Each of two bevel pinion shafts in a robot's wrist runs in a pair of angular contact bearings, 12 × 32 × 10 mm. This part keeps the outer rings of one pair at their distance.

- Both bearings sit in one 32 mm bore, 70 mm deep. One rests on the bore's floor, and the other ends level with its mouth, where a plate holds it.
- Inside turns a tube of 17 mm with shims of 18 mm. It must not be touched.
- The outer rings may be loaded on their faces only outside 25 mm diameter.
- Axial force at peak torque: about 4 kN, from the gear and the bearings' slanted contact.
- The preload is set by the shims, so the length must repeat from piece to piece.
- Runs in gear oil.
- 3,000 a year, two in each robot.

Length comes straight from the stack: 70 mm of bore less two 10 mm bearings leaves 50 mm. Both end faces are turned square, because a slanted one would tilt a ring and upset the preload.

Outside it is 31.8 mm, 0.1 mm clear all round, so it drops into the bore and leaves the locating to the bearings. The bore is 26 mm. That stays on the part of the rings that may be loaded and leaves 4 mm round the turning shims.

Within their chamfers the end faces have π/4 × (30.8² − 27²) = 172 mm², so 4 kN make 23 MPa. C45 hardly notices that, and it needs no hardening or coating in oil. I turn it from tube, which saves drilling out the middle, and chamfer the edges by 0.5 mm so that no burr gets under a ring.

The model, in FreeCAD:

```python
"""Bearing spacer."""

import FreeCAD as App
import Part
from FreeCAD import Vector

EDGE = 0.5  # chamfer on turned edges
WRIST_FLOOR = -128
PINION_SEAT = -58
PINION_BEARING = (12, 32, 10)

SPACER_SPAN = PINION_SEAT - WRIST_FLOOR - 2 * PINION_BEARING[2]

spacer = Part.makeCylinder((PINION_BEARING[1] - 0.2) / 2, SPACER_SPAN)
spacer = spacer.cut(Part.makeCylinder((PINION_BEARING[1] - 6) / 2, SPACER_SPAN))
spacer = spacer.makeChamfer(EDGE, [e for e in spacer.Edges if isinstance(e.Curve, Part.Circle)])

result = spacer
Part.show(result)
```
